Heights are measured along the gear's pin from the motor shaft's axis, in mm.
- Takes the drive from a motor pinion round a right angle, at 3.25 to 1, and passes it on at 4 to 1.
- Runs on a fixed steel pin, 2 across, between a pillar 4.2 across that ends at −4.25 and another gear's collar at +1.55.
- Motor pinion: acetal, 8 teeth, module 0.5, tip radius 2.6. It lies across the pin's line at height 0, from 4.25 to 8.75 out.
- Driven wheel: acetal, 36 teeth, module 0.5, shifted −0.3, on an axis 11.25 away, from −1.1 to +0.95.
- Free radius below the driven wheel: 9.
- 3,200 rpm; 0.01 N m stalled; greased.
- 6,000 needed a year.

Both gears that it meshes with are acetal, so this gear is nylon: unlike plastics wear each other less. Face teeth and a spur pinion in one piece are a simple axial draw for an injection mould.

The ratios set 26 face teeth and a 9-tooth pinion. The face teeth stand on a disc 15 across and 1.3 thick, between radii 6.3 and 7.4. They rise from −2.8 to −1.65, so the motor pinion clears their roots by 0.2 and the driven wheel passes 0.55 above their tips. Their flanks flatten outward, as a face gear's must.

The small pinion is shifted +0.3, which matches the wheel's −0.3 and keeps the 11.25 centre distance. It runs on to +1.4 and so also spaces the next gear, with 0.15 to spare at each end. The bore is 2.12, with a lead-in at the back.

The model, in CadQuery:

```python
"""Crown gear."""

import math
import cadquery as cq

PIN_D = 2
PIN_PLAY = 0.12
MODULE = 0.5
PRESSURE_ANGLE = 20
BACKLASH = 0.06  # taken off each tooth
CROWN_T = 26
CROWN_PINION_T = 9
SHIFT_FAST = 0.3
CROWN_Z = (-4.1, -2.8, -1.65, 1.4)  # back, tooth root, tooth tip, end of the pinion
CROWN_RING = (6.3, 7.4)


def polar(r, degrees):
    return r * math.cos(math.radians(degrees)), r * math.sin(math.radians(degrees))


def gear_outline(plane, teeth, shift=0.0, first=0.0, addendum=1.0):
    """Involute teeth, the first of them at the given angle."""
    angle = math.radians(PRESSURE_ANGLE)
    base = MODULE * teeth / 2 * math.cos(angle)
    root, tip = MODULE * (teeth / 2 - 1.25 + shift), MODULE * (teeth / 2 + addendum + shift)
    middle = (base + tip) / 2

    def half(r):
        local = math.acos(min(base / r, 1))
        thickness = MODULE * (math.pi / 2 + 2 * shift * math.tan(angle)) - BACKLASH
        return math.degrees(thickness / (MODULE * teeth) + math.tan(angle) - angle - math.tan(local) + local)

    outline = plane.moveTo(*polar(root, first - half(base)))
    for k in range(teeth):
        at = first + k * 360 / teeth
        outline = (
            outline.lineTo(*polar(base, at - half(base)))
            .threePointArc(polar(middle, at - half(middle)), polar(tip, at - half(tip)))
            .lineTo(*polar(tip, at + half(tip)))
            .threePointArc(polar(middle, at + half(middle)), polar(base, at + half(base)))
            .lineTo(*polar(root, at + half(base)))
        )
        if k < teeth - 1:
            outline = outline.lineTo(*polar(root, at + 360 / teeth - half(base)))
    return outline.close()


def pin_bore(low, high):
    """A running bore for a gear pin, with a lead-in at its lower end."""
    r = (PIN_D + PIN_PLAY) / 2
    return (
        cq.Workplane("XZ")
        .polyline([(0, low), (r + 0.3, low), (r, low + 0.3), (r, high), (0, high)])
        .close()
        .revolve(360, (0, 0, 0), (0, 1, 0))
    )


back, root, tip, top = CROWN_Z

# its flanks flatten outward, as on every face gear
sections = [
    cq.Workplane("YZ", origin=(r, 0, 0))
    .polyline([(-foot, root), (foot, root), (land, tip), (-land, tip)])
    .close()
    .val()
    for r, foot, land in zip(CROWN_RING, (0.52, 0.78), (0.18, 0.12))
]
tooth = cq.Workplane(obj=cq.Solid.makeLoft(sections, True))

gear = cq.Workplane("XY", origin=(0, 0, back)).circle(CROWN_RING[1] + 0.1).extrude(root - back)
for k in range(CROWN_T):
    gear = gear.union(tooth.rotate((0, 0, 0), (0, 0, 1), (k + 0.5) * 360 / CROWN_T))

pinion = gear_outline(
    cq.Workplane("XY", origin=(0, 0, root)), CROWN_PINION_T, SHIFT_FAST, addendum=0.9
).extrude(top - root)

result = gear.union(pinion).cut(pin_bore(back, top))
```
